A claw finger that grips a pipe is made in two layers. One layer carries the lever that moves it; design the other, plain layer. Four are needed a year.

Sizes in mm from the pivot axis: x toward the pipe, y up, z along the pipe.

- Pivot: a fixed 5 mm sleeve along z at the origin.
- The lever layer begins at z = 0.4 and is bonded on. Two 3 mm pins stand out of it at (−3.5, −28) and (−10, −84).
- A steady cheek plate has its face at z = −12.5; the finger swings beside it.
- A rubber pad, 28 long and 22 wide over both layers, is bonded on with its back centred at (−0.9, −107.9). It leans 18° from upright, lower end toward the pipe.
- The pipe is 90 across, centred at (45, −93). Only the pad may touch it.
- The pad presses with 20 N, shared by both layers.

The layer is a flat blade, so it is printed in PETG with its bonding face on the bed. Bending then runs along the layers, and the glue gets a flat face. It is 12.4 mm thick, which leaves 0.5 mm to the cheek.

Halfway down, the pad's 20 N bends the finger by about 1.2 N m. The blade is some 11.6 mm deep there and 24 mm wide over both layers, so the stress is about 2 MPa. Toward the pad it thins to about 8 mm, and to 6 mm at the tip.

The pad's seat is straight and 34 mm long, a little more than the pad. Above it the blade stands over 5 mm clear of the pipe.

A 16 mm round hub surrounds the pivot. Its bore is reamed to 5.1 mm to run on the sleeve, and the pin holes to 3.1 mm so that the layers slide together. The outer edges are rounded by 1 mm.

The part in OpenSCAD (millimetres):

```openscad
/*
Finger side.

x and y are the brief's. z counts from the outer face, which is the brief's z = -12; the bonding face is on top, at 12.4.
PIPE_Z and PIVOT count from a point 345 above the pipe's axis. The pivot lies at x = -45 from there; PIVOT has the 45 without its sign.
from_pivot turns places counted from that point, with x toward the pipe as in the brief, into the brief's x and y.
*/

$fn = 96;

PIPE_Z = -345;
PIPE_D = 90;
PIVOT = [45, -252];
FINGER_HUB = 16;
FINGER_W = 24;
TAIL_IN = 0.4;
FINGER_SLOPE = 18;
FINGER_PAD = 5;
FINGER_BITE = 1.7;  // perched, pins, finger and pad give this much, and the weight presses the pad with 20 N; the unbent finger is drawn so far into the pipe
FINGER_KNEE = 15;
FINGER_REACH = 19;
KNEE_BACK = [-11, 5];
FINGER_TIP = 6;
FINGER_BELLY = [-1, -48, 60];
FINGER_EDGE = 1;
FINGER_DOWELS = [[-3.5, -28], [-10, -84]];
SLEEVE_RUN = 5.1;
DOWEL_RUN = 3.1;

CORNER_STEPS = 16;  // facets in a rounded corner
HUB_STEPS = 64;
EDGE_STEPS = 16;
eps = 0.01;

function polar(radius, angle, about = [0, 0]) = about + radius * [cos(angle), sin(angle)];
function xy(p) = [p[0], p[1]];
function unit(v) = v / norm(v);

// The arc of radius r that rounds corner b between a and c.
function rounded(a, b, c, r) =
    let (
        u = unit(a - b),
        v = unit(c - b),
        half = acos(u * v) / 2,
        centre = b + unit(u + v) * r / sin(half),
        start = b + u * r / tan(half) - centre,
        from = atan2(start[1], start[0]),
        turn = sign(cross(b - a, c - b)) * (180 - 2 * half)
    )
    [for (i = [0 : CORNER_STEPS]) polar(r, from + turn * i / CORNER_STEPS, centre)];

// A polygon with rounded corners; a third number in a point is that corner's own radius.
function outline(points) =
    let (n = len(points))
    [for (i = [0 : n - 1])
        let (p = points[i])
        each len(p) > 2
            ? rounded(xy(points[(i + n - 1) % n]), xy(p), xy(points[(i + 1) % n]), p[2])
            : [p]];

// A counterclockwise outline with all its sides moved inward by d, corners kept sharp.
function inset(points, d) =
    let (n = len(points))
    [for (i = [0 : n - 1])
        let (
            before = unit(points[i] - points[(i + n - 1) % n]),
            after = unit(points[(i + 1) % n] - points[i]),
            n1 = [-before[1], before[0]],
            n2 = [-after[1], after[0]]
        )
        points[i] + d * (n1 + n2) / (1 + n1 * n2)];

function from_pivot(point) = [point[0] + PIVOT[0], point[1] - PIVOT[1]];

FINGER_TOUCH = from_pivot(polar(PIPE_D / 2 + FINGER_PAD - FINGER_BITE, 180 + FINGER_SLOPE, [0, PIPE_Z]));

// The blade's outline, about the pivot.
function finger_blade() =
    let (
        along = FINGER_SLOPE - 90,
        knee = polar(-FINGER_KNEE, along, FINGER_TOUCH),
        tip = polar(FINGER_REACH, along, FINGER_TOUCH),
        heel = polar(FINGER_TIP, along - 90, tip),
        back = [
            polar(FINGER_HUB / 2, 175),
            [knee[0] + KNEE_BACK[0], knee[1] + KNEE_BACK[1], 10],
            [heel[0], heel[1], 2]
        ],
        // the belly's line enters the hub's circle here, just below -10 degrees
        aim = polar(FINGER_HUB / 2, -10),
        run = unit(aim - xy(FINGER_BELLY)),
        front = aim - 2 * (aim * run) * run,
        front_angle = atan2(front[1], front[0])
    )
    concat(
        outline(concat(back, [tip, knee, FINGER_BELLY, front])),
        [for (i = [1 : HUB_STEPS - 1])
            polar(FINGER_HUB / 2, front_angle + (175 - front_angle) * i / HUB_STEPS)]
    );

// An extruded outline whose lower edge is rounded with radius r.
module rounded_plate(points, height, r) {
    n = len(points);
    levels = concat(
        [for (i = [0 : EDGE_STEPS])
            let (a = 90 * i / EDGE_STEPS)
            [r * (1 - sin(a)), r * (1 - cos(a))]],
        [[0, height]]
    );
    top = len(levels) - 1;

    polyhedron(
        points = [for (level = levels) for (p = inset(points, level[0])) [p[0], p[1], level[1]]],
        faces = concat(
            [[for (i = [0 : n - 1]) i]],
            [[for (i = [n - 1 : -1 : 0]) top * n + i]],
            [for (k = [0 : top - 1]) for (i = [0 : n - 1])
                let (j = (i + 1) % n)
                each [
                    [k * n + i, (k + 1) * n + i, (k + 1) * n + j],
                    [k * n + i, (k + 1) * n + j, k * n + j]
                ]]
        ),
        convexity = 6
    );
}

// Round holes through the whole thickness.
module holes(places, diameter) {
    for (p = places)
        translate([p[0], p[1], -eps])
            cylinder(d = diameter, h = FINGER_W / 2 + TAIL_IN + 2 * eps);
}

module finger_side() {
    difference() {
        rounded_plate(finger_blade(), FINGER_W / 2 + TAIL_IN, FINGER_EDGE);
        holes([[0, 0]], SLEEVE_RUN);
        holes(FINGER_DOWELS, DOWEL_RUN);
    }
}

finger_side();
```
